I need the visible top face of a round robot vacuum cleaner. It lies in a shallow round recess in the roof, 322.6 mm across and 2 mm deep, with a flat floor. The recess has a rim only round its rear half. Round the front half the floor ends 160.7 mm from the centre, and beyond it stands the bumper, as high as the rim: its inner edge is 165 mm from the centre at the sides and 168 mm at the nose, and a bump pushes it back by 4 mm. Take the recess's centre and floor as datum. A round button field, 67 mm across, stands on the same floor with its centre 88.5 mm ahead of the datum and its top 2.4 mm up; the panel has to surround it. Both are held to the floor by thin adhesive tape. Nobody should catch a fingernail or a duster on either joint. It sees household dust, damp cloths and the odd hand leaning on it. This is the first thing a buyer looks at, so the face must be glossy and free of marks. We need 100,000 a year.

The recess floor carries any load, so the panel only has to look good and lie flat. I mould it in PC-ABS in a polished cavity and feed it through a thin disc at the foot of the button hole, which is cut out afterwards; the cut is hidden in the joint. From a gate in the middle the melt would part round the hole and leave a weld line on the face, 39 mm long, from the hole to the front edge. From the disc the longest way is 216 mm, 108 times the thickness, which calls for an easy-flowing grade.

The plate is 322 mm across and 2 mm thick. That leaves 0.3 mm to the recess's rim and brings the face level with it, or 0.1 mm higher on tape of that thickness; a 0.6 mm radius softens the edge. Round the front half 4 to 7 mm stay open to the bumper, and 3 mm at the nose when it is pushed in. There the plate juts 0.3 mm past a floor that ends 160.7 mm from the centre, and a fingernail in the gap can catch under it. So I ask the roof's designer to carry the floor out to 322.6 mm across there, as in the rear half. Then even a plate taped 0.3 mm too far ahead doesn't jut, and the pushed-in bumper stays 2.7 mm clear of the floor. The button field stands 2.4 mm up, so a flat 2 mm plate would leave a 0.4 mm step round it. I raise an oval area by 0.5 mm over a 4 mm wide slope. It is 156 mm wide and 231 mm long at its foot and takes in the whole button hole. The panel then stands 0.1 mm above the buttons' rim. The hole is 67.4 mm, which gives 0.2 mm round the field. A fingernail or a duster that comes off the buttons can catch on a sharp upper edge, so this one has a 0.3 mm radius.

The part in CadQuery (millimetres):

```python
"""Top panel. The recess's centre lies at x = y = 0 and its floor at z = 76; ahead is -y."""

import math
import cadquery as cq

WALL = 3  # thickness of the roof under the panel
HEIGHT = 78.5
RIM_Z = 78
ROOF_Z = 73  # underside of the shell's roof
ROOF_TOP = ROOF_Z + WALL
PANEL_R = 161
OVAL_W, OVAL_Y, OVAL_RAMP = 156, (-54, 21), 4
KEY_Y = -88.5
BEZEL_D = 67

panel = (
    cq.Workplane("XY", origin=(0, 0, ROOF_TOP))
    .circle(PANEL_R)
    .extrude(RIM_Z - ROOF_TOP)
    .faces(">Z")
    .edges()
    .fillet(0.6)
)

# the oval field
oval = (
    cq.Workplane("XY", origin=(0, sum(OVAL_Y) / 2, RIM_Z))
    .slot2D(OVAL_Y[1] - OVAL_Y[0] + OVAL_W, OVAL_W, 90)
    .extrude(HEIGHT - RIM_Z, taper=math.degrees(math.atan2(OVAL_RAMP, HEIGHT - RIM_Z)))
)

key_hole = (
    cq.Workplane("XY", origin=(0, KEY_Y, ROOF_TOP - 1))
    .circle(BEZEL_D / 2 + 0.2)
    .extrude(HEIGHT - ROOF_TOP + 2)
)

result = (
    panel.union(oval)
    .cut(key_hole)
    .faces(">Z")
    .edges(cq.selectors.RadiusNthSelector(0))
    .fillet(0.3)  # the hole's upper edge stands above the buttons' rim
)
```
